The upper face of a quadcopter's sandwich frame. It is bonded to an 8 mm core that follows its outline, with a second face below. Datum: midway between the motors, x left, y aft, in mm.

- Motors at (±145, ±107): four M3 screws each on a 19 circle, at 45° to the axes. Each lifts 18 N. A 7 mm washer under the shaft is reached from below.
- Battery plugs, 19 x 10 with 2.5 corners, pass at (±39.8, -80).
- Motor plug covers, 15.5 wide, fill |x| 28.6 to 44.1 at y ±104.5. They slide 6.5 outward, then lift out.
- Plates 17.2 wide slide in from nose and tail, and stop square at y ±101.
- Aerial blades pass the upper surface at x ±8.7 from y 129 aft, leaning out 30°. They may shift 0.3 and must stay insulated.
- A battery 50 wide and 170 long lies along the middle.
- A cable tie 3.6 wide holds each motor's leads on its arm at x ±92. Drawn tight, it measures 24.6 across inside, centred on y ±105.5, and must not creep along the arm.
- A rubber foot of 8 mm diameter is stuck under the lower face, 17 from each motor's centre, diagonally outward at 45°.
- 3,000 a year.

The aerial rules out a conducting sheet, so this is 1.5 mm phenolic laminate, routed in one piece.

A 57 mm spine carries the battery. Four arms taper from about 35 mm at the root to 21 mm at round motor pads. Each arm has a window 28 x 16.5 mm, which gives the plug cover 0.5 mm at each side and room to slide and lift. The most loaded section is beside that window, about 100 mm from the motor. There 18 x 100.5 / 9.5 = 190 N runs through 17 x 1.5 mm, or 7.5 MPa.

Nose and tail are forks with an 18 mm slot. Round reliefs of 1.7 mm radius in its inner corners let a square plate seat flat. Toward the tail the slot steps out to 20 mm, which leaves the leaning blades 1.1 mm. At 18 mm they would have 0.26 mm and could touch.

Holes of 8 mm under the shafts admit the washer and a key. Other inside corners are 2 mm or more, to suit the cutter.

The model, in FreeCAD:

```python
"""Top skin."""

import math
import FreeCAD as App
import Part
from FreeCAD import Vector

SKIN = 1.5
CUTTER_R = 2  # least inside corner of the routed pieces
RELIEF_R = 1.7  # dog-bone reliefs where two panels interlock
MOTOR_X, MOTOR_Y = 145, 107
MOTOR_PAD_R, TAB_W, TAB_REACH, TAB_R = 16.5, 12.5, 21.5, 2.5
SPINE_X, SPINE_CORNER_R = 28.5, 9
ARM_OUTER = ((21, 122), (MOTOR_X, 116.5))  # the arm's edge toward nose or tail
ARM_INNER = ((40, 87), (MOTOR_X, 97.5))  # its edge toward the other arm
OUTER_STEP, INNER_STEP, STEP_OUT = (33, 38), (41.5, 44.5), 1.2  # where the edges step out toward the root
LOBE = ((61, 8), (54, -70, 7), (SPINE_X, -67.5, 3))  # shoulder round each battery plug
SLOT_X, SLOT_Y = 9, 101  # the forks of nose and tail
NOSE_Y, TAIL = -130, (14.5, 156)
TANG_SLOT_X, TANG_STEP = 10, (126, 128.5)
TIE_X = 92
TIE_SPAN = 24.6
LEAD_Y = 105.5
WINDOW_X, WINDOW_W = (28, 56), 16.5
PLUG_AT = (39.8, -80)
PLUG_SIZE = (19, 10)
PLUG_R = 2.5
M3_CLEAR = 3.2
SHAFT_HOLE = 8
both = lambda *places: [(s * x, y) for x, y in places for s in (1, -1)]
four = lambda *places: [(s * x, t * y) for x, y in places for s, t in ((1, -1), (-1, -1), (-1, 1), (1, 1))]
BOLT_CIRCLE = 19  # four M3 on a 19 circle
ESC_Y = 104.5
sin, cos, tan = (lambda a, f=f: f(math.radians(a)) for f in (math.sin, math.cos, math.tan))
on_edge = lambda edge, x: edge[0][1] + (x - edge[0][0]) * (edge[1][1] - edge[0][1]) / (edge[1][0] - edge[0][0])
BOLTS = four((BOLT_CIRCLE / 2 * cos(45), BOLT_CIRCLE / 2 * sin(45)))
MOTOR_BOLTS = [(x + u, y + v) for x, y in four((MOTOR_X, MOTOR_Y)) for u, v in BOLTS]
UP = Vector(0, 0, 1)


def rounded(corners):
    """A face through corners (x, y) or (x, y, radius)."""
    points = [Vector(c[0], c[1], 0) for c in corners]
    runs = []  # the points of each corner: one if sharp, three on the arc if rounded
    for i, c in enumerate(corners):
        p = points[i]
        if len(c) == 2:
            runs.append((p,))
            continue
        radius = c[2]
        back = (points[i - 1] - p).normalize()
        ahead = (points[(i + 1) % len(points)] - p).normalize()
        half_angle = math.degrees(back.getAngle(ahead)) / 2
        reach = radius / tan(half_angle)
        middle = p + (back + ahead).normalize() * (radius / sin(half_angle) - radius)
        runs.append((p + back * reach, middle, p + ahead * reach))
    edges = []
    for run, following in zip(runs, runs[1:] + runs[:1]):
        if len(run) == 3:
            edges.append(Part.Arc(*run).toShape())
        edges.append(Part.LineSegment(run[-1], following[0]).toShape())
    return Part.Face(Part.Wire(edges))


def rounded_block(x, y, length, width, radius):
    """A skin-thick block centred on (x, y), its upright edges rounded."""
    u, v = length / 2, width / 2
    face = rounded([(x - u, y - v, radius), (x + u, y - v, radius), (x + u, y + v, radius), (x - u, y + v, radius)])
    return face.extrude(UP * SKIN)


def mirrored(half):
    """The corners of a whole outline from those on its +X side."""
    return list(half) + [(-c[0], *c[1:]) for c in reversed(half) if c[0]]


def arm_edge(edge, inward, end):
    """One edge of an arm from root to motor, with the notch that keeps the tie in place."""
    flat = LEAD_Y - inward * TIE_SPAN / 2
    return [(TIE_X - 5, end * on_edge(edge, TIE_X - 5)), (TIE_X - 2.5, end * flat, CUTTER_R), (TIE_X + 2.5, end * flat, CUTTER_R),
            (TIE_X + 5, end * on_edge(edge, TIE_X + 5)), (MOTOR_X, end * on_edge(edge, MOTOR_X))]


def root_step(edge, inward, end, step):
    return [(step[0], end * (on_edge(edge, step[0]) - inward * STEP_OUT), CUTTER_R), (step[1], end * on_edge(edge, step[1]), CUTTER_R)]


def frame_plate():
    root_x, root_y = ARM_OUTER[0][0], ARM_OUTER[0][1] + STEP_OUT
    half = [(SLOT_X, -SLOT_Y), (SLOT_X, NOSE_Y, 1.5), (root_x, NOSE_Y, 2), (root_x, -root_y, CUTTER_R), *root_step(ARM_OUTER, -1, -1, OUTER_STEP),
            *arm_edge(ARM_OUTER, -1, -1), *arm_edge(ARM_INNER, 1, -1)[::-1], (LOBE[0][0], -on_edge(ARM_INNER, LOBE[0][0]), LOBE[0][1]), *LOBE[1:],
            (SPINE_X, on_edge(ARM_INNER, SPINE_X) - STEP_OUT, SPINE_CORNER_R), *root_step(ARM_INNER, 1, 1, INNER_STEP), *arm_edge(ARM_INNER, 1, 1), *arm_edge(ARM_OUTER, -1, 1)[::-1],
            *root_step(ARM_OUTER, -1, 1, OUTER_STEP)[::-1], (root_x - 1, root_y, 3), (*TAIL, 2), (TANG_SLOT_X, TAIL[1], 2),
            (TANG_SLOT_X, TANG_STEP[1], CUTTER_R), (SLOT_X, TANG_STEP[0], CUTTER_R), (SLOT_X, SLOT_Y)]
    plate = rounded(mirrored(half)).extrude(UP * SKIN)

    tab = rounded([(0, -TAB_W / 2), (TAB_REACH, -TAB_W / 2, TAB_R), (TAB_REACH, TAB_W / 2, TAB_R), (0, TAB_W / 2)]).extrude(UP * SKIN)
    pad = Part.makeCylinder(MOTOR_PAD_R, SKIN).fuse(tab).removeSplitter()
    pads = []
    for x, y in four((MOTOR_X, MOTOR_Y)):
        angle = math.degrees(math.atan2(y / MOTOR_Y, x / MOTOR_X))
        pads.append(pad.rotated(Vector(0, 0, 0), UP, angle).translated(Vector(x, y, 0)))
    plate = plate.multiFuse(pads).removeSplitter()

    # upright edges where arms and tabs run into the round pads
    on_pad = lambda p: abs(math.hypot(abs(p.x) - MOTOR_X, abs(p.y) - MOTOR_Y) - MOTOR_PAD_R) < 1e-4
    upright = [e for e in plate.Edges if abs(e.CenterOfMass.z - SKIN / 2) < 1e-4]
    plate = plate.makeFillet(CUTTER_R, [e for e in upright if on_pad(e.CenterOfMass)])

    # half-round reliefs, from the end of each fork into the plate
    reliefs = []
    for x, y in four((SLOT_X - RELIEF_R, SLOT_Y)):
        relief = Part.makeCylinder(RELIEF_R, SKIN, Vector(x, y, 0), UP, 180)
        reliefs.append(relief.rotated(Vector(x, y, 0), UP, 180) if y > 0 else relief)
    return plate.cut(reliefs)


def through_openings():
    """What passes all three layers: the battery plugs, and a hole under each motor shaft."""
    plugs = [rounded_block(x, y, PLUG_SIZE[0] + 0.4, PLUG_SIZE[1] + 0.4, PLUG_R + 0.2) for x, y in both(PLUG_AT)]
    shafts = [Part.makeCylinder(SHAFT_HOLE / 2, SKIN, Vector(x, y, 0)) for x, y in four((MOTOR_X, MOTOR_Y))]
    return plugs + shafts


windows = [rounded_block(x, y, WINDOW_X[1] - WINDOW_X[0], WINDOW_W, CUTTER_R) for x, y in four((sum(WINDOW_X) / 2, ESC_Y))]
bolt_holes = [Part.makeCylinder(M3_CLEAR / 2, SKIN, Vector(x, y, 0)) for x, y in MOTOR_BOLTS]
skin = frame_plate().cut(through_openings() + windows + bolt_holes)

result = skin.removeSplitter()
Part.show(result)
```
